A robot's forearm rolls in a crossed roller bearing at the front of the elbow barrel. One piece must hold the bearing's outer ring and carry the grease seal in front of it. Distances are along the roll axis.

1. Barrel bore 165 mm, open at x 225.
2. Bearing from x 190 to 212. Its outer ring starts at radius 62.1 and has ten through holes for M5 on a 148 mm circle, with threads in the housing behind. The inner ring turns, and ends at radius 62.05.
3. Seal 115 × 130 × 8, running on a turning track 115 mm across.
4. Nothing may stand out beyond x 225, where the forearm passes 1 mm away.
5. The forearm tilts the bearing with about 95 N m at rest; allow 240 in acceleration.
6. Spatter and dust outside, grease inside. 400 a year.

Everything here is round, so it is turned from 6061 tube and drilled. The ring fills the 13 mm between bearing and barrel mouth and ends flush. Outside it measures 164.85 mm: the bearing is located by the bore, and the ring need only drop in.

From behind it has a 130 mm bore, 9 mm deep, for the seal. That bore and its 0.5 mm chamfer also keep the clamping face 3.45 mm away from the turning inner ring. In front a 4 mm lip stops the seal and covers it from spatter, with 1 mm of air round the track.

The ten M5 screws pass through ring and bearing together. Under 240 N m the worst one sees 4 × 240 / (10 × 0.148) = 650 N, little beside the several kilonewtons of its preload. Counterbores 5.5 mm deep sink the 5 mm heads, so that the forearm clears them.

The model, in CadQuery:

```python
"""Barrel ring. The roll axis is z here, and levels along it are the brief's x."""

import cadquery as cq

LEAD_IN = 0.5
COVER_FIT = 0.15  # comes off the spigot of a cover that locates nothing
CLEAR = {3: 3.4, 4: 4.5, 5: 5.5, 6: 6.6, 8: 9, 10: 11, 16: 18}
HEAD = {3: 5.5, 4: 7, 5: 8.5, 6: 10, 8: 13, 10: 16, 16: 24}

BARREL_FRONT = 225
J4_BEARING_X = 190
J4_BEARING_W = 22
J4_BEARING_D = 165
ROOT_X = J4_BEARING_X + J4_BEARING_W
TRACK_D = 115
BARREL_RING = [
    (65, ROOT_X),
    ((J4_BEARING_D - COVER_FIT) / 2, ROOT_X),
    ((J4_BEARING_D - COVER_FIT) / 2, BARREL_FRONT),
    (TRACK_D / 2 + 1, BARREL_FRONT),
    (TRACK_D / 2 + 1, ROOT_X + 9),
    (65, ROOT_X + 9),
]

result = (
    cq.Workplane("XZ")
    .polyline(BARREL_RING)
    .close()
    .revolve(360, (0, 0), (0, 1))
    .faces("<Z")
    .edges()
    .chamfer(LEAD_IN)
    .faces(">Z")
    .workplane(origin=(0, 0, BARREL_FRONT))
    .polarArray(148 / 2, 0, 360, 10)
    .cboreHole(CLEAR[5], HEAD[5] + 1, 5.5)
)
```
